This is the left main landing support of a 3.2 kg vertical-landing drone. It hangs from two upright sockets under a boom, one 72 mm behind the other, 20 mm deep and drilled to suit. The boom's axis stands 212 mm above the ground, and the sockets' mouths lie 31 mm below that axis. With the front socket as datum, and with pack and camera in or out, the aircraft's balance point moves between 33 and 89 mm aft and must stay within the contact length. Two propellers of 254 mm turn 36 to 40 mm below the boom's axis, with their own axes 147 mm ahead of the front socket and 218 mm behind the rear one. A touchdown at 1 m/s on gravel puts 110 N on it, and it should spring back. Make 20 a year.

The landing energy must go into something that bends and returns, so the whole support is one bent piece of 3.2 mm spring wire. Paint protects it, except in the sockets.

Straight legs would be stiff columns. Both legs bow about 80 mm outward to a rounded knee and come back to a runner 20 mm outside the boom. Half the load, 55 N, acts 60 mm from each knee: 3.3 N m, or about 1,030 MPa, before the rear leg's sweep adds to it. Mild steel would stay bent. I expect yield near 116 N, which is a thin margin and must be tested.

Down to its knee the front leg stays in its socket's plane, 18 mm clear of the propeller. The rear knee is set 38 mm back to lengthen the runner. With bends of 15 mm radius, the wire touches the ground from 5 to 149 mm behind the front socket, well past both balance limits.

The part in CadQuery (millimetres):

```python
"""Left skid. The origin lies in the boom's upright plane, 30 mm ahead of the front socket and 18 mm above the boom's axis; x points right, y forward and z up."""

import cadquery as cq

DATUM_Z = 230  # above the ground
RIGHT, LEFT = (1, -1)
BOOM_Z = -18
CLAMP_Y = (-30, -102)
SKID_D, SKID_R, SKID_SOCKET, SKID_NECK = 3.2, 15, (-11, -31), 17
SKID_KNEE, SKID_KNEE_BACK, SKID_RUNNER = (85, -132), 38, (20, -18, -205)  # out from the boom and height; the rear one's set-back; out, toe and heel


def skid_corners(side=RIGHT):
    """From the boom's upright plane. Both legs bow outward under the wing, and spring at their knees."""
    (knee, height), (out, toe, heel), (front, rear) = SKID_KNEE, SKID_RUNNER, CLAMP_Y
    top, neck, ground = BOOM_Z + SKID_SOCKET[0], BOOM_Z + SKID_SOCKET[1] - SKID_NECK, SKID_D / 2 - DATUM_Z
    return [(0, front, top), (0, front, neck), (side * knee, front, height), (side * out, toe, ground),
            (side * out, heel, ground), (side * knee, rear - SKID_KNEE_BACK, height), (0, rear, neck), (0, rear, top)]


def bent_wire(corners, d):
    path = cq.Wire.makePolygon([cq.Vector(*c) for c in corners]).fillet(SKID_R)
    start = cq.Plane(origin=corners[0], normal=cq.Vector(*corners[1]) - cq.Vector(*corners[0]))
    return cq.Workplane(start).circle(d / 2).sweep(path)


result = bent_wire(skid_corners(LEFT), SKID_D)
```
